- Carries the left side of a desk riser's top and keyboard tray on two lift arms.
- Datum: the rear pivot's axis; x forward, z up.
- Two pivot studs point outwards at x = 0 and 170 mm. Their spigots are 11.9 mm across and 15 mm long.
- Two sheet bearers, 2 mm thick, rest on the rail at z = 20 mm, with front faces at x = 132 and 337 mm.
- Behind each bearer a steel lug, 30 mm high and 5 mm thick, is fixed to the outer face. The lugs are centred at z = 3 mm (rear) and −3 mm (front).
- A tray slide lies on the inner face, with screw holes at x = 40, 215 and 305 mm and z = −9 mm for 4.2 mm tapping screws.
- Bending at the front stud: about 20 N·m at 1.5 times the rated load.
- 20,000 a year, indoors.

Here the attachments set the section more than the load does. A 40 x 15 x 1.5 mm tube puts its top edge at z = 20 mm for the bearers and gives both lugs their full height on the outer face. The slide gets a flat inner face. At 20 N·m the bending stress is only 15 MPa. The tube is S355.

It is sawn to 351 mm, from 14 mm behind the rear pivot to the front bearer's front face. Two 12 mm holes go through both walls, so each stud's spigot is held at two places 15 mm apart overall. They are drilled in one jig, because their 170 mm spacing keeps the top level.

Three 3.3 mm pilots for the slide's screws pierce the inner wall only. Powder coating follows the welding of studs and lugs.

The model, in CadQuery:

```python
"""Left upper rail."""

import cadquery as cq

TUBE_H, TUBE_W, TUBE_WALL = 40, 15, 1.5  # arms, upper rails and cross members
SEAM, RAIL_SEAMS = 0.2, (-4.5, -7)  # the lines that the tube mill leaves along arms and upper rails
ARM_END = 14
SPACING = 170
STUD_HOLE = 12
BEARER_X = (132, 337)
SLIDE_Z = -9
SLIDE_SCREWS = (40, 215, 305)
SLIDE_PILOT = 3.3

side = -1
start = -ARM_END
end = BEARER_X[1]
seams = [(side * TUBE_W / 2, z) for z in RAIL_SEAMS]
h = TUBE_H
w = TUBE_W
wall = TUBE_WALL

profile = cq.Workplane("YZ", origin=(start, 0, 0))
bore = profile.rect(w - 2 * wall, h - 2 * wall).extrude(end - start).edges("|X").fillet(wall)
seam_lines = profile.pushPoints(seams).polygon(4, 2 * SEAM).extrude(end - start)

# The stud holes go through both walls, the slide's pilot holes through one
stud_holes = (
    cq.Workplane("XZ")
    .pushPoints([(x, 0) for x in (0, SPACING)])
    .circle(STUD_HOLE / 2)
    .extrude(w, both=True)
)
slide_holes = (
    cq.Workplane("XZ")
    .pushPoints([(x, SLIDE_Z) for x in SLIDE_SCREWS])
    .circle(SLIDE_PILOT / 2)
    .extrude(side * w)
)

result = (
    profile.rect(w, h)
    .extrude(end - start)
    .edges("|X")
    .fillet(2 * wall)
    .cut(bore)
    .cut(seam_lines)
    .cut(stud_holes)
    .cut(slide_holes)
)
```
